- Guides motor leads round a corner inside the hinge of a folding drone arm.
- Datum: the arm tube's axis; x outward along the arm, y across.
- Leads leave a lined 5 mm bore at x = 7 and run inward through a slot 5 mm high. When the arm folds by 128.5°, they swing toward negative y.
- The slot's end wall is flat, at x = 7. It runs from the bore's edge at y = -2.5 to the hinge piece's side at y = -12.
- The hinge's pivot is at x = 0, y = -7.5, with screws above and below the slot only.
- Thickest lead: 1.9 mm, silicone covered.
- Needed: 600 a year, four to an aircraft.

Without a guide, the leads would fold sharply over the edge of the bore each time the arm is stowed. I fill the flat end wall of the slot with a half-round, so they wrap round a curve instead.

The wall is 9.5 mm wide between the bore's edge and the outer side. A half-cylinder of 4.75 mm radius uses all of it, and is the largest that does. That is two and a half times the thickest lead's diameter. Its curve starts flush with the bore at mid-height only. The bore is round and the horn is straight from top to bottom, so at the horn's upper and lower faces the bore's edge stands 1.8 mm proud of the curve. Leads that lie off the middle still bend over the end of the lining, so its inner edge must be rounded smooth before they are threaded.

The horn is 4.8 mm high in the 5 mm slot, which leaves 0.1 mm above and below for glue. The leads press it against the wall behind, but they also push it toward the slot's open side, so the glue must hold it there. Sintered PA12 does for such a small block, and it is kinder to silicone than a milled edge.

The part in FreeCAD (millimetres):

```python
"""Lead horn."""

import FreeCAD as App
import Part
from FreeCAD import Vector

ROOT_W = 24
WAY_H = 5
HORN_X = 7
HORN_R = (ROOT_W - WAY_H) / 4  # the folded leads lie round it
GLUE = 0.1

height = WAY_H - 2 * GLUE
horn = Part.makeCylinder(HORN_R, height, Vector(HORN_X, HORN_R - ROOT_W / 2, -height / 2))
horn = horn.cut(Part.makeBox(20 - HORN_X, 30, 30, Vector(HORN_X, -15, -15)))

result = horn
Part.show(result)
```
